Design the body-side half of a toy robot's upper arm, split lengthwise in the plane of the shoulder's spread post; the same half should serve left and right arms, 400,000 a year. All heights are from the spread axis. There the arm swings through 90° on a 5.1 mm post, between faces 10.7 mm apart, with a rubber ring pressing on one face; the shoulder's slot is 11.2 mm wide and has a stop 6 mm to the body's side of the axis. The elbow lies 32 mm below: the forearm's round tongue, 12.4 mm across, reaches 5 mm to this side of the split, and a 4.4 mm post from the outer half ends level with it. The forearm bends 70° and carries a stop lug 2.4 mm wide, centred 8.7 mm from the elbow, which leans 35° forward of upright while the arm is straight. The outer half also offers a 4.2 mm screw post 18.5 mm below the axis, which stands 1 mm past the split. A 90 N pull along the arm and 0.34 N m of twist must do no harm.

Two joints and a split fix most of this shell, so the work is in making it draw straight from a mould. It is injection-moulded ABS with 1.5 mm walls, 1.35 mm in the neck, the shoulder's bearing opens into the split, and the elbow's hole runs along the mould's pull.

At the top a round 18.8 mm across and 10.4 mm wide fits the shoulder's gap, where the ring takes up the play, and turns on the post in a 5.2 mm hole. A neck 10 mm wide passes the slot, and its flank, 6 mm from the split, meets the stop.

Below, the body ends in one ear of a fork. The ear's face stands 5 mm from the split and bears on the tongue. Its screw pulls it tight on the post's end, so tightening doesn't pinch the joint. Half of the pull, 45 N, on the 1.6 mm floor beside the screw is 45 / 17 = 2.6 MPa.

The fork's mouth is 12.4 mm wide, and its ends catch the lug at 0 and 70°. Both screw heads are sunk on this side, out of sight. Front and back are symmetrical, so one tool serves both arms.

CAD program (CadQuery, mm):

```python
"""Upper arm inner."""

import math
import cadquery as cq
from cadquery import Vector

RIGHT = (-1, 0, 0)
BACK = (0, 1, 0)


def chamfered(rows):
    """Sections from (level, front, back, height, front chamfer, back chamfer)."""
    return [(level, (a, h - ca), (a + ca, h), (b - cb, h), (b, h - cb)) for level, a, b, h, ca, cb in rows]


THIN_WALL = 1.5
DRAFT, PIN_DRAFT = 1.2, 0.8
SLIP = 0.1
OVERRUN = 1.5  # a shell's form runs on past its seam and is trimmed there
BODY_SCREW = dict(d=2.3, length=8, head=4.4, pilot=1.85, post=4.8, well=4.8, boss=7.2, seat=2.6)
SMALL_SCREW = dict(d=2, length=6, head=3.8, pilot=1.6, post=4.2, well=4.2, boss=6.4, seat=2.2)
SPIGOT = 1  # a post enters the boss of the other half by this much
ELBOW = (0, -32)
ELBOW_BEND = 70
BALL_R, BALL_W, ARM_NECK_H = 9.4, 5.2, 6
UPPER_ARM = chamfered([(-25.5, -8, 8, 9.8, 2, 2), (-23.8, -9.5, 9.5, 10, 3, 3), (-18.6, -9.5, 9.5, 10, 3, 3), (-16.6, -7.4, 7.4, 8.2, 2.4, 2.4)])
ARM_NECK = chamfered([(-21, -5, 5, ARM_NECK_H, 2, 2), (-3, -5, 5, ARM_NECK_H, 2, 2)])
UPPER_ARM_SCREW = (0, -18.5)
ELBOW_R = 6.5
ELBOW_H = (5, 10.2)
ELBOW_LUG = (8.7, 2.4)
ELBOW_SEAT = 6.6


def spot(pull, u, v, h):
    x, y, z = pull
    return Vector(x * h, u, v) if x else Vector(u, y * h, v) if y else Vector(u, v, z * h)


def slope(angle):
    return math.tan(math.radians(angle))


def rect(u0, u1, v0, v1):
    return [(u0, v0), (u1, v0), (u1, v1), (u0, v1)]


def grown(outline, by):
    """The outline with each side moved out."""
    points = [Vector(u, v, 0) for u, v in outline]
    way = math.copysign(1, sum(a.cross(b).z for a, b in zip(points, points[1:] + points[:1])))
    out = [(b - a).normalized().cross(Vector(0, 0, way)) for a, b in zip(points, points[1:] + points[:1])]
    return [(p + (m + n) * (by / (1 + m.dot(n)))).toTuple()[:2] for p, m, n in zip(points, out[-1:] + out, out)]


def ring(points, corners):
    """A closed outline through the points, each corner rounded over the given length."""
    count = len(points)

    def toward(k, other):
        way = points[other % count] - points[k]
        return points[k] + way * min(corners[k] / way.Length, 0.4)

    edges = []
    for k in range(count):
        if corners[k]:
            edges.append(cq.Edge.makeBezier([toward(k, k - 1), points[k], toward(k, k + 1)]))
        edges.append(cq.Edge.makeLine(toward(k, k + 1), toward((k + 1) % count, k)))
    return cq.Wire.assembleEdges(edges)


def prism(pull, outline, h0, h1, draft=DRAFT, true_at=None):
    """An outline extruded from h0 to h1 and narrowing that way; it has its own size at h0, or at true_at."""
    lean = slope(draft) * math.copysign(1, h1 - h0)
    start = h0 if true_at is None else true_at
    sections = [cq.Wire.makePolygon([spot(pull, u, v, h) for u, v in grown(outline, (start - h) * lean)], close=True)
                for h in (h0, h1)]
    return cq.Workplane(obj=cq.Solid.makeLoft(sections, True))


def turned(pull, at, profile):
    """A solid of revolution about the pull, from (radius, h)."""
    across = spot(pull, math.cos(1), math.sin(1), 0)
    plane = cq.Plane(origin=spot(pull, *at, 0), xDir=across, normal=across.cross(Vector(*pull)))
    return cq.Workplane(plane).polyline(profile).close().revolve(360, (0, 0, 0), (0, 1, 0))


def peg(pull, at, d, h0, h1, draft=0):
    """A round of diameter d at h0 that widens toward h1."""
    return turned(pull, at, [(0, h0), (d / 2, h0), (d / 2 + abs(h1 - h0) * slope(draft), h1), (0, h1)])


def drum(pull, axis, d, a, b):
    """A round that lies in the seam along axis, from a to b, with draft on its end faces."""
    lean = slope(DRAFT) * math.copysign(1, b - a)
    along = Vector(*axis)
    plane = cq.Plane(origin=(0, 0, 0), xDir=along, normal=along.cross(Vector(*pull)))
    wedge = (
        cq.Workplane(plane)
        .polyline([(end + way * lean * h, h) for end, way, h in ((a, 1, -OVERRUN), (b, -1, -OVERRUN), (b, -1, d), (a, 1, d))])
        .close()
        .extrude(d, both=True)
    )
    return peg(axis, (0, 0), d, min(a, b) - 1, max(a, b) + 1).intersect(wedge)


def facing(points):
    return sum((a.cross(b) for a, b in zip(points, points[1:] + points[:1])), Vector(0, 0, 0)).normalized()


def offset_net(net, inset, pull):
    """A net of sections with every facet moved in by inset; the open side moves out."""
    pull, last = Vector(*pull), len(net) - 1
    middles = [sum(row, Vector(0, 0, 0)) * (1 / len(row)) for row in net]
    way = math.copysign(1, facing(net[0]).dot(middles[-1] - middles[0]))
    out = []
    for k, row in enumerate(net):
        end = facing(row) * (way if k else -way) if k in (0, last) else None
        out.append([])
        for i, p in enumerate(row):
            normals = [((row[(i + di) % len(row)] - p) * di).cross((net[k + dk][i] - p) * dk).normalized() * way for di in (1, -1)
                       for dk in (1, -1) if 0 <= k + dk <= last]
            rows, wanted = [Vector(0.004, 0, 0), Vector(0, 0.004, 0), Vector(0, 0, 0.004)], Vector(0, 0, 0)
            for n in normals + ([end] if end is not None else []):
                weight = 60 if abs(n.dot(pull)) < 0.06 or n.dot(pull) < -0.95 else 1
                rows = [r + n * (weight * part) for r, part in zip(rows, n.toTuple())]
                wanted += n * (weight * inset * (0.3 if n.dot(pull) < -0.95 else -1))
            a, b, c = rows
            move = (b.cross(c) * wanted.x + c.cross(a) * wanted.y + a.cross(b) * wanted.z) * (1 / a.dot(b.cross(c)))
            if end is not None:
                move += end * (inset * (0.3 if end.dot(pull) < -0.95 else -1) - move.dot(end))
            out[-1].append(p + move)
    return out


def skin(net, pull, inset, corners):
    """The loft through a net of sections, inset by a wall's thickness."""
    net = offset_net(net, inset, pull) if inset else net
    corners = [max(c - 0.4 * inset, 0.4) if c else 0 for c in corners]
    return cq.Workplane(obj=cq.Solid.makeLoft([ring(row, corners) for row in net], True))


def half_net(pull, rows, past=OVERRUN):
    """The sections of a half shell, drafted all round its seam."""
    seam = [(row[1][0], row[0]) for row in rows] + [(row[-1][0], row[0]) for row in reversed(rows)]
    inward = [(u - a, v - b) for (u, v), (a, b) in zip(grown(seam, -slope(DRAFT)), seam)]
    net = []
    for k, (level, first, *middle, final) in enumerate(rows):
        (u0, v0), (u1, v1) = inward[k], inward[-1 - k]
        shear = v0 if k in (0, len(rows) - 1) else 0
        points = [(first[0] + u0 * h, level + v0 * h, h) for h in (-past, first[1])] + [(u, level + shear * h, h) for u, h in middle]
        points += [(final[0] + u1 * h, level + v1 * h, h) for h in (final[1], -past)]
        net.append([spot(pull, u, v, h) for u, v, h in points])
    return net


def hull(pull, rows, inset=0, corner=1, past=OVERRUN):
    """The form of a half shell, lofted along its seam."""
    corners = (corner,) * (len(rows[0]) - 1)
    return skin(half_net(pull, rows, past), pull, inset, (0, *corners, 0))


def upper_arm_form(pull, inset=0):
    return (
        hull(pull, UPPER_ARM, inset, 0.8)
        .union(hull(pull, ARM_NECK, inset * 0.9, 0.8, past=2 * OVERRUN))
        .union(drum(pull, BACK, 2 * (BALL_R - inset), inset - BALL_W, BALL_W - inset))
    )


def upper_arm_openings(pull):
    """The eye on the spread axis, and the mouth of the fork, whose ends stop the elbow."""
    reach, width = ELBOW_LUG
    half = reach * math.sin(math.radians(ELBOW_BEND / 2)) + width / 2
    eye = peg(BACK, (0, 0), BODY_SCREW["post"] + 0.4, -7, 7)
    mouth = prism(pull, rect(-half, half, ELBOW[1] - ELBOW_R - 1, UPPER_ARM[0][0] + THIN_WALL + 0.6),
                  -2, ELBOW_H[0], draft=PIN_DRAFT, true_at=1)
    return eye, mouth


pull = RIGHT

(low, high), screw = ELBOW_H, SMALL_SCREW

shell = (
    upper_arm_form(pull)
    .union(turned(pull, ELBOW, [(0, low), (ELBOW_R, low), (ELBOW_R - 0.1, high - 0.6), (ELBOW_R - 0.6, high), (0, high)]))
    .union(prism(pull, rect(0.5 - ELBOW_R, ELBOW_R - 0.5, ELBOW[1], UPPER_ARM[0][0] + 1), low, high - 1.1))
)

# All that lies beyond the seam
behind = cq.Workplane("YZ").rect(600, 600).extrude(40)

# Hollow boss that a screw's head is sunk in
boss = peg(pull, UPPER_ARM_SCREW, screw["boss"], 0, 35, PIN_DRAFT)

eye, mouth = upper_arm_openings(pull)
hollow = upper_arm_form(pull, THIN_WALL).union(behind).union(eye).union(mouth).cut(boss)
shell = shell.cut(hollow)

# The well, the clearance hole and the socket for the other half's post
shell = (
    shell.cut(peg(pull, ELBOW, screw["d"] + 0.2, 0, high))
    .cut(peg(pull, UPPER_ARM_SCREW, screw["well"], screw["seat"], 35, PIN_DRAFT))
    .cut(peg(pull, UPPER_ARM_SCREW, screw["d"] + 0.2, 0, screw["seat"] + 1))
    .cut(peg(pull, UPPER_ARM_SCREW, screw["post"] + 2 * SLIP, -1, SPIGOT))
    .cut(turned(pull, ELBOW, [(0, ELBOW_SEAT), (3.8, ELBOW_SEAT), (4.6, high + 0.1), (0, high + 0.1)]))
)

result = shell
```
